This is the moving grip of a ratcheting pipe cutter; squeezing it pushes a pawl against the blade's teeth. Datum: its pivot, in mm, x towards the tail, y up, tool shut.

- Pivot pin, 4.9 diameter, at (0, 0); the handle must straddle the frame's lugs, 16.4 wide.
- Pawl pin, 4.9 diameter, at (17, -2), carrying a pawl 16 wide.
- Spring anchor pin 3 × 22 at (23.5, -7.5).
- Link anchor pin 4 × 22 at (39, 7.5), carrying a 2 thick link in the middle plane. The handle must stop the link at 107° from x, where its tail's flat flank stands upright at x = 44.2.
- Latch wire, 1.6 diameter, hinged at (124, -1.5).
- A holding pawl on the same pivot, between the lugs, locks the blade between strokes. From 28° open, the front corner of the handle's floor, at (7.8, -7.7), must tip it off the teeth.
- Loads: 300 N from the hand, 105 from the pivot; 2,350 N at the pawl pin; 740 N at the link's stop.
- Pins are fitted from the side, pawl and link from above.
- Used wet and gritty. Yearly need: 100,000.

Pawl and link go in from above, so the handle is a channel open at the top. That also lets one slide form the whole inside, with at least 1° of draft, in an aluminium A380 die casting.

The fork is 24 mm wide outside and 17.4 mm inside, which leaves 0.5 mm a side at the lugs for the coat and free movement. Its walls are 3.3 mm thick. At the pawl pin they bear 2,350 / (2 × 3.3 × 5) = 71 MPa.

Two ears rise from the floor, 3.0 mm apart, and hold the link anchor pin close beside the 2 mm link. Just behind them a cross rib with its face at x = 44.2 stops the link's tail; the ears run into it and back it up.

All pin holes are drilled through both walls after casting, so they line up. The belly is rounded where the fingers pull, and the outer edges have a 1.6 mm radius.

The model, in FreeCAD:

```python
"""Lower handle."""

from math import copysign, radians, sin, sqrt, tan

import FreeCAD as App
import Part
from FreeCAD import Vector

PIVOT = (0, 0)
PAWL_PIVOT = (17, -2)
ANCHOR = (23.5, -7.5)
LINK_FOOT = (39, 7.5)
LOOP_EYE = (124, -1.5)
LIFT = 13.2  # pivot above the flat of the belly
PIN = 5
LINK_PIN = 4
ANCHOR_PIN = 3
DRAFT = 1.5
CORE_DRAFT = 1.2
CORE_EDGE = 0.7
FORK, NOSE, HANDLE_EDGE = 12, 10.6, 1.6
HANDLE_PLAN = [(-15, FORK, 0), (28.5, FORK, 5), (31, 11.4, 5), (140, 8.7, 0)]
HANDLE_TOP = [(27, 8.3, 50), (58, 18.8, 48), (121, 7, 10)]
HANDLE_TAIL = [(133, 14.3, 2.5), (135, 2.5, 12)]
HANDLE_BELLY = [(125.5, -6.8, 9), (62, 1.3, 85), (26.5, -LIFT, 25)]
GATE_FLAT = (14.5, -LIFT, 30)  # the belly is flat where the gate is trimmed
BELLY_CROWN = 4.5
LIP = (7.8, -7.7)  # front corner of the floor; it tips the holding pawl
LINK_RIB = (44.2, 2)  # the lower link's tail meets it
CHANNEL = [(-15, 40, 0), (-15, -30, 0), (LIP[0] - 0.4, -30, 0), (*LIP, 0.4), (9.6, LIP[1], 0.4), (9.8, -10.8, 0.8),
           (24, -12, 30), (LINK_RIB[0] - 0.2, -3.6, 0.8), (*LINK_RIB, 0.5), (47.8, LINK_RIB[1], 0.5), (48, -1.9, 0.8),
           (62, 3.7, 45), (124.5, -4.3, 6), (130.8, 2, 6), (131.8, 40, 0)]  # floor
CHANNEL_PLAN = [(-15, 8.7), (30, 8.7), (140, 6.2)]  # half widths at y = 0
BOSS, BOSS_FACES = 4, (1.5, 4.5)  # two ears on the floor carry the link anchor pin beside the link, and back the rib
LOOP_HOLE = 1.9


def between(a, b, share):
    return a[0] + (b[0] - a[0]) * share, a[1] + (b[1] - a[1]) * share


def bend(before, corner, after):
    """A sharp corner's point, or the start, middle and end of a rounded one's arc."""
    at, r = Vector(*corner[:2]), corner[2]
    if r == 0:
        return [corner[:2]]
    a = (Vector(*before[:2]) - at).normalize()
    b = (Vector(*after[:2]) - at).normalize()
    half = a.getAngle(b) / 2
    points = [at + a * (r / tan(half)), at + (a + b).normalize() * (r / sin(half) - r), at + b * (r / tan(half))]
    return [(p.x, p.y) for p in points]


def spot(point, plane, level):
    """A point of a plane that lies at a level along its third axis."""
    a, b = point
    return {"XY": Vector(a, b, level), "XZ": Vector(a, level, b), "YZ": Vector(level, a, b)}[plane]


def path(corners, plane="XY", level=0, close=False):
    """A polyline through corners of (x, y, radius)."""
    bends = [bend(corners[i - 1], c, corners[(i + 1) % len(corners)]) for i, c in enumerate(corners)]
    edges, last = [], spot(bends[0][-1], plane, level)
    for points in bends[1:] + (bends[:1] if close else []):
        spots = [spot(p, plane, level) for p in points]
        edges.append(Part.LineSegment(last, spots[0]).toShape())
        if len(spots) > 1:
            edges.append(Part.Arc(*spots).toShape())
        last = spots[-1]
    return Part.Wire(edges)


def rounded(corners, plane="XY", level=0):
    return path(corners, plane, level, close=True)


def prism(corners, depth, plane="XY"):
    """A rounded outline extruded by the depth to both sides of its plane."""
    return Part.Face(rounded(corners, plane, -depth)).extrude(spot((0, 0), plane, 2 * depth))


def normal(face):
    """The normal in the middle of a face."""
    u0, u1, v0, v1 = face.ParameterRange
    return face.normalAt((u0 + u1) / 2, (v0 + v1) / 2)


def inset(corners, depth):
    """A clockwise outline moved inwards, its arcs keeping their centres."""
    moved = []
    for i, (x, y, r) in enumerate(corners):
        at = Vector(x, y, 0)
        u = (at - Vector(*corners[i - 1][:2])).normalize()
        v = (Vector(*corners[(i + 1) % len(corners)][:2]) - at).normalize()
        shift = depth / (1 + u.dot(v))
        moved.append((x + (u.y + v.y) * shift, y - (u.x + v.x) * shift, r + copysign(depth, u.cross(v).z)))
    return moved


def slab(outline, plan, edge):
    """Half a casting above the parting plane: drafted, as wide as its plan, its edge rounded."""
    top = rounded(inset(outline, 13 * tan(radians(DRAFT))), level=13)
    drafted = Part.makeLoft([rounded(outline), top], True, True)
    width = prism([*plan, (plan[-1][0], -1, 0), (plan[0][0], -1, 0)], 100, "XZ")
    part = drafted.common(width)
    side = [e for f in part.Faces if normal(f).z > 0.9 for e in f.Edges]
    rim = [e for e in side if sum(e.isSame(other) for other in side) == 1]
    return part.makeFillet(edge, rim)


def along(wire, distance):
    """The point and the direction at a distance along a wire of lines and arcs."""
    edges = list(wire.Edges)
    while len(edges) > 1 and distance > edges[0].Length:
        distance -= edges.pop(0).Length
    edge = edges[0]
    u = edge.FirstParameter + (edge.LastParameter - edge.FirstParameter) * min(distance / edge.Length, 1)
    return edge.valueAt(u), edge.tangentAt(u)


def crown(outline, plan, radius):
    """What rounds a grip along its lower edge: the radius grows from nothing at the head."""
    spine, sections = path(outline), []
    (x0, z0, _), (x1, z1, _) = plan[-2:]
    up = Vector(0, 0, 1)
    for k in range(15):
        at, tangent = along(spine, spine.Length * k / 14)
        r = 0.6 + (radius - 0.6) * (1 - (1 - min(k / 9, 1)) ** 2)
        half = z0 + (z1 - z0) * max(at.x - x0, 0) / (x1 - x0)
        middle = r / sqrt(2) - r
        out = tangent.cross(up)
        corners = [(-r, 0), (middle, middle), (0, -r), (3, -r), (3, 3), (-r, 3)]
        p = [at + up * (half + 0.15 + a) + out * (0.1 + b) for a, b in corners]
        edges = [Part.Arc(p[0], p[1], p[2]).toShape()]
        edges += [Part.LineSegment(a, b).toShape() for a, b in zip(p[2:], p[3:] + p[:1])]
        sections.append(Part.Wire(edges))
    return Part.makeLoft(sections, True, False, False, 8)


def core(outline, width, pull):
    """A slide's tongue: its side outline, widening by the draft along the pull, +1 up or -1 down."""
    half, y = width
    slope = tan(radians(CORE_DRAFT))
    ends = [(y + pull * d, half + d * slope) for d in (-0.9 * half / slope, 110)]
    wedge = [(*ends[0], 0), (*ends[1], 0), (ends[1][0], -ends[1][1], 0), (ends[0][0], -ends[0][1], 0)]
    return prism(outline, 15).common(prism(wedge, 200, "YZ"))


def handle_skin():
    """The lower handle as the two halves of its die form it."""
    nose = [(-NOSE, -NOSE, NOSE - 0.3), (-NOSE, NOSE + 0.2, NOSE - 0.3)]
    outline = [*nose, *HANDLE_TOP, *HANDLE_TAIL, *HANDLE_BELLY, GATE_FLAT]
    rear, waist, front = HANDLE_BELLY
    belly = [(*between(front, waist, 0.32), 0), waist, (*between(waist, rear, 1.15), 0)]
    half = slab(outline, HANDLE_PLAN, HANDLE_EDGE).cut(crown(belly, HANDLE_PLAN, BELLY_CROWN))
    return half.fuse(half.mirror(Vector(0, 0, 0), Vector(0, 0, 1)))


def handle_core():
    """The slide from above: fork and channel."""
    plan = CHANNEL_PLAN + [(x, -z) for x, z in CHANNEL_PLAN[::-1]]
    sections = [
        rounded([(x, z + copysign(1, z) * y * tan(radians(DRAFT)), 0) for x, z in plan], "XZ", y)
        for y in (-30, 40)
    ]
    room = prism(CHANNEL, 15).common(Part.makeLoft(sections, True))
    side = [e for f in room.Faces if abs(normal(f).z) > 0.9 for e in f.Edges]
    rim = [
        e for e in room.Edges
        if any(e.isSame(other) for other in side)
        and e.CenterOfMass.x > LIP[0] - 1 and -29 < e.CenterOfMass.y < 39
    ]
    room = room.makeFillet(CORE_EDGE, rim)
    (x, y), (rib, top) = LINK_FOOT, LINK_RIB
    boss = [(x - BOSS - 0.8, -13, 0), (rib + 2, -13, 0), (rib + 2, top - 1, 0), (x + BOSS - 1, y + BOSS, BOSS), (x - BOSS, y + BOSS, BOSS - 0.1)]
    gap = [(30, -20, 0), (50, -20, 0), (50, 20, 0), (30, 20, 0)]  # between the ears, well past them all round
    ears = core(boss, (BOSS_FACES[1], y), -1).cut(core(gap, (BOSS_FACES[0], y), 1))
    return room.cut(ears)


HANDLE_HOLES = [(PIVOT, PIN), (PAWL_PIVOT, PIN), (ANCHOR, ANCHOR_PIN), (LINK_FOOT, LINK_PIN), (LOOP_EYE, LOOP_HOLE)]

handle = handle_skin().cut(handle_core())
for place, size in HANDLE_HOLES:
    handle = handle.cut(Part.makeCylinder(size / 2, 40, Vector(*place, -20)))

result = handle.removeSplitter()
Part.show(result)
```
